Top of a linear axis's slide: it carries the customer's load. x and y count from its middle, heights from the axis's base.

- Load face at 111.5: M6 with 9 mm sleeve seats, grid 40 by 20, four by two; M5 at x ±38, ±58, y ±27.5.
- Carrier below, joined at 84.5: 86.6 wide below the joint, 69.2 wide up to 89. Fourteen M4 at y ±38.7, 32 apart; four 4 mm pins at x ±80, y ±38.7, reaching 9 up.
- Between them passes a steel strip 68 wide at 90, bowing upward. Where it bows, a slide tape 68 wide, 200 long and 0.25 thick is glued to the roof above it.
- Grease goes to the carrier at x ±24, y -38.7, from one flank. M4 plugs close the carrier's grease ways at x ±24, height 81.5; they go in through the same flank and end inside its skirt.
- End covers: M4 at y ±20, 3.1 mm pins at y ±11.5, height 102. Springs 6.5 across push up at y ±20, 7.5 from each end.
- Switch vane: M5, x ±70, height 88, either flank.
- Loads: 6,890 N vertical, 5,500 N sideways, 600 Nm yaw.
- Profile top at 76. Wiper lips 1.6 thick, glued under both sides, reach down to 76.5.

The tunnel for the strip runs from end to end, so the body is a bridge-shaped extrusion in 6063-T6, 317 long and 96 wide. Load face, joint faces and ends are milled.

The tunnel is 70 wide, 1 mm clear of the strip on each side, with its roof at 93 to let the strip bow. That leaves 18.5 mm of metal above. The M6 holes end 3 mm short of the roof, so no screw or chip reaches the strip. The load face is a raised pad 67 wide, and on the top side only that is machined flat.

Skirts 4.3 thick enclose the carrier and come down to 2.5 mm above the profile. A shallow rebate under each takes a wiper lip. Grease enters high in one flank, turns down through a 2.5 mm drilling and crosses the joint inside an O-ring seat. The spring pockets have ramped mouths, so a free spring is pressed down as it slides in.

The model, in CadQuery:

```python
"""Slide body."""

import math
import cadquery as cq

PITCH = {4: 0.7, 5: 0.8, 6: 1, 8: 1.25}
CORE = {4: 3.3, 5: 4.2, 6: 5, 8: 6.8}
DRILL_POINT = 140
SEAT_D, SEAT_DEPTH = 9, 2.1  # H7 seat of a centring sleeve ZBH-9
SLIDE_L, SLIDE_W, SLIDE_Z, SLIDE_EDGE = 317, 96, (78.5, 110.5), 0.8
PAD_W, PAD_Z = 67, 111.5
TUNNEL_W, ROOF_Z, ROOF_R = 70, 93, 0.5  # way of the cover strip
SKIRT_W, JOINT_Z = 87.4, 84.5  # recess for the carrier
LOAD_PITCH, LOAD_THREAD = (40, 20), 11.5
SMALL_HOLE_X, SMALL_HOLE_Y, SMALL_THREAD = (38, 58), 27.5, 10
VANE_HOLE_X, VANE_HOLE_Z, VANE_THREAD = 70, 88, 7
NIPPLE_X = 24
NIPPLE_Z = 105.8
NIPPLE_THREAD = 6
PLUG_HOLE_D, PLUG_Z = 4.3, 81.5
GREASE_D = 2.5
ORING_SEAT_D = 5.3
ORING_SEAT_DEPTH = 0.8
WIPER_W = 1.6
WIPER_REBATE = 0.5
JOINT_Y = 38.7
JOINT_PITCH = 32
JOINT_SCREWS = 7
JOINT_SCREW_L = 12
SPRING_PIN_D = 4
PIN_X, PIN_IN = 80, 9  # four of them take the yaw moment, their slots in its line
SPRING_X = -7.5
SPRING_Y = 20
SPRING_SEAT_W = 7
SPRING_SEAT_DEPTH = 1.5
SPRING_RAMP, SPRING_CUTTER_D = (4.5, 3.6), 6  # length and rise of the seat's mouth, which takes the free spring
CAP_SCREW_Y, CAP_SCREW_Z, CAP_SCREW_L = 20, 102, 12  # screws of the end covers
PILOT_D = 3
PILOT_Y = 11.5
PILOT_L = 3
PILOT_PLAY = 0.3
SIDES = (1, -1)
JOINT_HOLES = [((k - JOINT_SCREWS // 2) * JOINT_PITCH, side * JOINT_Y) for side in SIDES for k in range(JOINT_SCREWS)]
PIN_HOLES = [(end * PIN_X, side * JOINT_Y) for side in SIDES for end in SIDES]
LOAD_HOLES = [((k - 1.5) * LOAD_PITCH[0], side * LOAD_PITCH[1] / 2) for side in SIDES for k in range(4)]
SMALL_HOLES = [(end * x, side * SMALL_HOLE_Y) for side in SIDES for end in SIDES for x in SMALL_HOLE_X]
UP, UNDER = (0, 0, 1), (0, 0, -1)


def facing(tool, points, way):
    """The room of a hole at each of the points, its mouth looking that way."""
    return cq.Workplane("XY").newObject(
        [tool.val().moved(cq.Plane(at, normal=way).location) for at in points]
    )


def turned(outline):
    """A body of revolution about z from (radius, z) corners."""
    return cq.Workplane("XZ").polyline(outline).close().revolve(360, (0, 0), (0, 1))


def point_length(d):
    return d / 2 / math.tan(math.radians(DRILL_POINT / 2))


def drill_depth(m, thread, spare=3):
    return thread + spare * PITCH[m]


def drilled(d, depth, lead=0):
    """The room of a blind hole, down from z = 0."""
    mouth = [(d / 2 + lead, 0), (d / 2, -lead)] if lead else [(d / 2, 0)]
    return turned([(0, 0), *mouth, (d / 2, -depth), (0, -depth - point_length(d))])


def tapped(m, thread, spare=3):
    """The room of a blind tapped hole with its countersink, drilled spare pitches deeper."""
    r, depth = CORE[m] / 2, drill_depth(m, thread, spare)
    return turned([(0, 0), (m / 2 + 0.2, 0), (m / 2, -0.2), (m / 2, -thread), (r, -thread), (r, -depth), (0, -depth - point_length(2 * r))])


def bored(d, depth):
    """The room of a flat-bottomed hole, down from z = 0."""
    return cq.Workplane("XY").circle(d / 2).extrude(-depth)


def sleeve_seat():
    return turned([(0, 0), (SEAT_D / 2 + 0.3, 0), (SEAT_D / 2, -0.3), (SEAT_D / 2, -SEAT_DEPTH), (0, -SEAT_DEPTH)])


def both_halves(half):
    """The corners of an outline that is symmetric about its first coordinate's zero."""
    return half + [(-u, v) for u, v in reversed(half)]


def slide_section():
    (low, high), flank, step = SLIDE_Z, SLIDE_W / 2, PAD_Z - SLIDE_Z[1]
    rebate = SKIRT_W / 2 + WIPER_W
    return both_halves([
        (TUNNEL_W / 2, ROOF_Z), (TUNNEL_W / 2, JOINT_Z), (SKIRT_W / 2, JOINT_Z),
        (SKIRT_W / 2, low + WIPER_REBATE), (rebate, low + WIPER_REBATE), (rebate, low),
        (flank - 0.4, low), (flank, low + 0.4), (flank, high - SLIDE_EDGE), (flank - SLIDE_EDGE, high), (PAD_W / 2 + step, high), (PAD_W / 2, PAD_Z)])


def spring_seat():
    """The room in the tunnel's roof for a presser spring, from the slide's end; its mouth ramps the spring down."""
    run, rise = SPRING_RAMP
    mouth = (
        cq.Workplane("XY", origin=(SPRING_CUTTER_D / 2 - run, 0, SPRING_SEAT_DEPTH))
        .slot2D(SPRING_SEAT_W, SPRING_CUTTER_D, 90)
        .val()
    )
    ramp = cq.Solid.extrudeLinear(mouth, [], cq.Vector(2 * run, 0, 2 * rise))
    return (
        cq.Workplane("XY")
        .slot2D(-2 * SPRING_X + SPRING_SEAT_W, SPRING_SEAT_W)
        .extrude(SPRING_SEAT_DEPTH)
        .union(cq.Workplane(obj=ramp))
    )


end_x, flank = SLIDE_L / 2, SLIDE_W / 2
body = (
    cq.Workplane("YZ", origin=(-end_x, 0, 0))
    .polyline(slide_section())
    .close()
    .extrude(SLIDE_L)
    .edges(cq.selectors.BoxSelector((-1, -TUNNEL_W, ROOF_Z - 0.1), (1, TUNNEL_W, ROOF_Z + 0.1)))
    .fillet(ROOF_R)
)

# load face
body = (
    body
    .cut(facing(sleeve_seat(), [(x, y, PAD_Z) for x, y in LOAD_HOLES], UP))
    .cut(facing(tapped(6, LOAD_THREAD - SEAT_DEPTH), [(x, y, PAD_Z - SEAT_DEPTH) for x, y in LOAD_HOLES], UP))
    .cut(facing(tapped(5, SMALL_THREAD), [(x, y, PAD_Z) for x, y in SMALL_HOLES], UP))
)

# underside: pins and screws of the carrier, grease ways, spring seats
grease_ways = [(end * NIPPLE_X, -JOINT_Y, JOINT_Z) for end in SIDES]
body = (
    body
    .cut(facing(drilled(SPRING_PIN_D, PIN_IN + 1, 0.3), [(x, y, JOINT_Z) for x, y in PIN_HOLES], UNDER))
    .cut(facing(tapped(4, JOINT_SCREW_L - 1), [(x, y, JOINT_Z) for x, y in JOINT_HOLES], UNDER))
    .cut(facing(drilled(GREASE_D, NIPPLE_Z - JOINT_Z), grease_ways, UNDER))
    .cut(facing(bored(ORING_SEAT_D, ORING_SEAT_DEPTH), grease_ways, UNDER))
)
for turn in (0, 180):
    for side in SIDES:
        seat = spring_seat().translate((end_x, side * SPRING_Y, ROOF_Z))
        body = body.cut(seat.rotate((0, 0, 0), (0, 0, 1), turn))

# flanks: switch vane on either side, nipples and plugs on the near one
for side in SIDES:
    vane_holes = [(end * VANE_HOLE_X, side * flank, VANE_HOLE_Z) for end in SIDES]
    body = body.cut(facing(tapped(5, VANE_THREAD), vane_holes, (0, side, 0)))
body = (
    body
    .cut(facing(tapped(6, NIPPLE_THREAD + 2), [(end * NIPPLE_X, -flank, NIPPLE_Z) for end in SIDES], (0, -1, 0)))
    .cut(facing(bored(PLUG_HOLE_D, flank - SKIRT_W / 2), [(end * NIPPLE_X, -flank, PLUG_Z) for end in SIDES], (0, -1, 0)))
)

# ends: pilots and screws of the caps
for end in SIDES:
    pilots = [(end * end_x, side * PILOT_Y, CAP_SCREW_Z) for side in SIDES]
    screws = [(end * end_x, side * CAP_SCREW_Y, CAP_SCREW_Z) for side in SIDES]
    body = (
        body
        .cut(facing(drilled(PILOT_D + PILOT_PLAY, PILOT_L + 1, 0.3), pilots, (end, 0, 0)))
        .cut(facing(tapped(4, CAP_SCREW_L - 2), screws, (end, 0, 0)))
    )

result = body
```
